In the ankle of a walking exoskeleton, a pivot boss behind the heel is carried from an upright side plate. This part is the link between them.

Datum: the side plate's inner face. The part leaves it squarely and meets the boss's axis 51.5 mm away. The boss is 20 mm in diameter and 26 mm long, and its axis makes 76° with the part. They meet 16.5 mm from the boss's rear face, and a plate covers the first 4 mm from that face. Everything is welded, then hardened as one frame of 42CrMo4.

When the wearer lands on the heel, 1,110 N pushes up at a point 44 mm from the side plate and 24 mm behind the part's axis. Keep the stress at the welds under 300 MPa, since this happens at every stride. Two a year, one for each leg.

The load bends the link and twists it too, so a round tube suits it. I take 15.875 × 2 mm in 42CrMo4, like the rest of the frame.

At the side plate the bending moment is 1,110 N × 44 mm = 49 N m. With a section modulus of 270 mm³ that is 181 MPa. The twist, 1,110 N × 24 mm = 27 N m, adds 50 MPa of shear, for about 200 MPa combined. That is under the 300 allowed, even if no other member helps.

The tube is thinner than the 20 mm boss, so its notched end sits as a full saddle, with metal behind the weld all round. At 76° the saddle takes about 16 mm of the boss's length and stays clear of the plate at its rear.

It is sawn square at the plate's end and notched at the other, 0.1 mm over the boss's size so that it slips on for welding. There are no bends.

The boss shuts one end of the tube and the side plate the other, and without a vent the heated air inside would blow through the last of the weld. I therefore ask the side plate's designer for a 3 mm hole through the plate at the middle of the tube's end, drilled before welding and left open for the hardening. There it lies within the tube's 11.9 mm bore, over 4 mm clear of the wall all round, and the tube needs no hole in its own wall, which the load bends and twists at every stride.

CAD program (CadQuery, mm):

```python
"""Heel tube. The origin is where its axis meets the boss's; z runs toward the side plate, whose inner face is at z = 51.5."""

import cadquery as cq

DRIVE_Y = 248  # plane of the hip and knee drives
CALF = (15.875, 2)
WELD_GAP = 0.1
NOTCH_TRIM = 3
CASE_HALF = 24
HUB_L = 27
HUB_GAP = 0.5
HUB_END = CASE_HALF + HUB_GAP + HUB_L
HUB_Y = HUB_END - HUB_L / 2
BUSH_FLANGE = 1
BOSS_D = 20
END_PLAY = 0.1
PIVOT_GAP = END_PLAY + BUSH_FLANGE
ON_HEEL_PIN_BOSS = -16.5
ANKLE_PITCH_SLOTTED = 5
UPRIGHT_Y = DRIVE_Y - HUB_Y
KNUCKLE_NECK = 18
PITCH_PIVOT_Y = UPRIGHT_Y + KNUCKLE_NECK / 2 + 2.5 + ANKLE_PITCH_SLOTTED + PIVOT_GAP

# x runs along the ring's slope, z across the foot
INSTEP_PIVOT = cq.Vector(82, 0, 126)
HEEL_PIVOT = cq.Vector(-138, 0, 180)
ROLL_AXIS = (INSTEP_PIVOT - HEEL_PIVOT).normalized()  # as the subtalar joint lies
RING_REAR = HEEL_PIVOT - ROLL_AXIS * ON_HEEL_PIN_BOSS


def make_heel_tube():
    """The tube in its own frame, with the ears of its notch trimmed."""
    d, wall = CALF
    length = PITCH_PIVOT_Y - RING_REAR.z
    tube = (
        cq.Workplane("XY", origin=(0, 0, NOTCH_TRIM))
        .circle(d / 2)
        .circle(d / 2 - wall)
        .extrude(length - NOTCH_TRIM)
    )
    notch = (
        cq.Workplane(cq.Plane(origin=(0, 0, 0), xDir=(0, 1, 0), normal=ROLL_AXIS))
        .circle((BOSS_D + WELD_GAP) / 2)
        .extrude(1.2 * d, both=True)
    )
    return tube.cut(notch)


result = make_heel_tube()
```
